- Keeps a 6-pin power plug, and the fingers that work its latch, off the thin copper of a heat sink.
- The copper forms a flat ceiling over the socket, 22.9 mm along the plug's direction and 22.1 mm across, 16.5 mm above the circuit board. The guard belongs on its underside.
- The socket's top is 10 mm above the board, and its latch ramp 11.4 mm. At least 4 mm must stay free over the ramp for the latch to lift.
- Light rubbing whenever the card is changed; warm air, up to about 70 °C.
- 10,000 a year, placed by hand.

There are 5.1 mm between the ramp and the copper, and the latch needs 4, so the guard can be little more than 1 mm thick. I take 0.5 mm foam, which leaves 4.6 mm. It only has to cover the copper and take a light rub.

Self-adhesive foam, cut with a steel-rule die, needs no screws and no features in the copper. The piece is 21 × 19.5 mm, 2 to 3 mm smaller each way than the ceiling, so a hand-placed guard does not hang over the edge. The corners have a 1 mm radius, which suits the bent steel rule and gives the plug no sharp corner to lift.

The model, in CadQuery:

```python
"""Socket guard."""

import cadquery as cq

PAD_R = 1
GUARD_L, GUARD_W, GUARD_T = 21, 19.5, 0.5

result = (
    cq.Workplane("XY")
    .box(GUARD_L, GUARD_W, GUARD_T, centered=(True, True, False))
    .edges("|Z")
    .fillet(PAD_R)
)
```
